The body of a fanless 1.7 kW motor holds the stator, joins two end shields 222 mm apart, and passes the motor's heat to air of up to 40 °C. From its front end, the stator stack lies at 47 to 147 mm; it measures 106.15 mm, +0.11/0, and has a notch 5.4 mm wide at −45° with its floor at radius 51.5 mm. The shields enter with 9 mm lips of 105.98 mm in front and 103.98 mm behind, each with an O-ring, and each is held by four M5 screws at radius 58.2 mm and 45° that reach in 14.5 mm. Two connectors stand on top at 29 and 196 mm, each with a 27 mm square gasket, an 18 mm lead hole and four M3 screws on a 19.8 mm square. The front shield is 145 mm square, and the body should stay within it. Peak torque is 26 N m. Annual quantity: 1,500.

Fins that run lengthwise come free with an extrusion, and 6063 conducts heat well. The profile is 125 mm square, with fins on all four sides and walls down to 3 mm between them. A 40 mm land on top carries the connectors, and solid corners take the M5 threads, 16 mm deep.

The bar is sawn to 222 mm and bored in one chucking, so both shields share an axis. The front bore is 106 H7 and ends 147 mm in, where it steps down to 104 mm; the stack drops onto that step. At 160 °C the bore grows by 0.34 mm, more than the tightest stack's 0.26 mm.

Hot aluminium loosens its grip on steel. Two M5 threads through the −45° corner, 67 and 127 mm from the front, therefore take set screws that stand in the notch and keep the stack from turning. Chamfers at both mouths lead the O-rings in.

CAD program (CadQuery, mm):

```python
"""Motor housing, with Z along the shaft toward the rear and Y up.

Its front end lies at Z = 11, so each station here is 11 mm more than the distance from that end. Angles count from +X toward +Y.
"""

import math
import cadquery as cq

PITCH = {3: 0.5, 4: 0.7, 5: 0.8, 6: 1, 8: 1.25, 10: 1.5}
TAP_DRILL = {3: 2.5, 4: 3.3, 5: 4.2, 6: 5, 8: 6.8, 10: 8.5}
DRILL_POINT = 140
TOP = (0, 1, 0)
SHIELD_T = 11
HOUSING, HOUSING_END, SHELL_R = 125, 233, 56
STATOR_D = 106
REAR_BORE = 104
SIDE_FINS = [(0, 3.6), (8.6, 2.2), (17.5, 3.6), (26.5, 3.6), (37.2, 2.2)]  # middle and thickness, each side of the centre line
TOP_FINS = [(0, 40), (25.7, 3.6), (37.2, 2.2)]  # the first is the land for the connectors
CORNER_FIN, CORNER_WALL, CORNER_FACET, SLIT_DEEP, FIN_EDGE = 39.8, 43, 64, 3.5, 0.6
TIE_R = 58.2
TIE_THREAD = 16
SOCKETS, SOCKET_HOLE, SOCKET_SCREWS, SOCKET_THREAD = (40, 207), 18, 19.8, 5.5  # M23 receptacles: four M3 on a square
STACK_FRONT = 58
STACK_L = 100
STACK_REAR = STACK_FRONT + STACK_L
LOCK_R = 51.5
LOCK_ANGLE = -45
LOCK_STATIONS = (STACK_FRONT + 20, STACK_REAR - 20)


def around(radius, count, start=0):
    """Points on a bolt circle."""
    return [(radius * math.cos(a), radius * math.sin(a)) for a in (math.radians(start + 360 * k / count) for k in range(count))]


TIES = around(TIE_R, 4, 45)
SOCKET_HOLES = [(sx * SOCKET_SCREWS / 2, sy * SOCKET_SCREWS / 2) for sx, sy in ((1, 1), (-1, 1), (-1, -1), (1, -1))]


def revolved(points):
    """A closed outline (radius, station) turned about Z."""
    return cq.Workplane("XZ").polyline(points).close().revolve(360, (0, 0, 0), (0, 1, 0))


def drill_depth(d, thread):
    return thread + 3 * PITCH[d]


def point_length(d, point=DRILL_POINT):
    return d / 2 * math.tan(math.radians(90 - point / 2))


def tapped(d, thread):
    """A blind coarse thread down from z = 0, over its deeper tap drill."""
    drill, depth = TAP_DRILL[d], drill_depth(d, thread)
    return revolved([(0, 0), (d / 2, 0), (d / 2, -thread), (drill / 2, -thread), (drill / 2, -depth), (0, -depth - point_length(drill))])


def tapped_holes(plane, points, d, thread):
    hole = tapped(d, thread).val()
    return cq.Workplane(plane).pushPoints(points).eachpoint(lambda place: hole.moved(place), True)


def fin_gaps(fins):
    """From, to and floor of the gaps on one side of a face's centre line; the last is the slit beside the corner fin."""
    flanks = [(mid + t / 2, after - u / 2) for (mid, t), (after, u) in zip(fins, fins[1:])]
    gaps = [(a, b, max(math.sqrt(SHELL_R**2 - a**2), HOUSING / 2 - 2.7 * (b - a))) for a, b in flanks]
    return gaps + [(fins[-1][0] + fins[-1][1] / 2, CORNER_FIN, HOUSING / 2 - SLIT_DEEP)]


def housing_corners():
    """The corners of the extruded profile's outside."""
    half, knee = HOUSING / 2, CORNER_FACET * math.sqrt(2) - CORNER_WALL
    corners = []
    for quarter, fins in enumerate((SIDE_FINS, TOP_FINS, SIDE_FINS, SIDE_FINS)):
        side = [p for a, b, floor in fin_gaps(fins) for p in ((half, a), (floor, a), (floor, b), (half, b))] + [(half, CORNER_WALL), (knee, CORNER_WALL)]
        face = [(x, -y) for x, y in side[::-1]] + side
        for _ in range(quarter):
            face = [(-y, x) for x, y in face]
        corners += face
    return corners


HOUSING_BORE = [(STATOR_D / 2 + 1, SHIELD_T), (STATOR_D / 2, SHIELD_T + 1), (STATOR_D / 2, STACK_REAR), (REAR_BORE / 2, STACK_REAR),  # the stack stops on the step
                (REAR_BORE / 2, HOUSING_END - 1), (REAR_BORE / 2 + 1, HOUSING_END)]

housing = (
    cq.Workplane("XY", origin=(0, 0, SHIELD_T))
    .polyline(housing_corners())
    .close()
    .extrude(HOUSING_END - SHIELD_T)
    .edges("|Z")
    .fillet(FIN_EDGE)
    .cut(revolved([(0, SHIELD_T), *HOUSING_BORE, (0, HOUSING_END)]))
)

# Tie screws, front and rear
front = cq.Plane(origin=(0, 0, SHIELD_T), xDir=(1, 0, 0), normal=(0, 0, -1))
rear = cq.Plane(origin=(0, 0, HOUSING_END), xDir=(1, 0, 0), normal=(0, 0, 1))
for end in (front, rear):
    housing = housing.cut(tapped_holes(end, TIES, 5, TIE_THREAD))

# Connector sockets on the top land, local x along the shaft
land = cq.Plane(origin=(0, HOUSING / 2, 0), xDir=(0, 0, 1), normal=TOP)
housing = housing.cut(
    cq.Workplane(land).pushPoints([(station, 0) for station in SOCKETS]).circle(SOCKET_HOLE / 2).extrude(-HOUSING / 4)
)
socket_screws = [(station + x, y) for station in SOCKETS for x, y in SOCKET_HOLES]
housing = housing.cut(tapped_holes(land, socket_screws, 3, SOCKET_THREAD))

# Stack locking holes through a corner facet
lock_way = (math.cos(math.radians(LOCK_ANGLE)), math.sin(math.radians(LOCK_ANGLE)), 0)
housing = housing.cut(
    cq.Workplane(cq.Plane(origin=(0, 0, 0), xDir=(0, 0, 1), normal=lock_way))
    .workplane(offset=LOCK_R)
    .pushPoints([(station, 0) for station in LOCK_STATIONS])
    .circle(5 / 2)
    .extrude(CORNER_FACET + 1 - LOCK_R)
)

result = housing
```
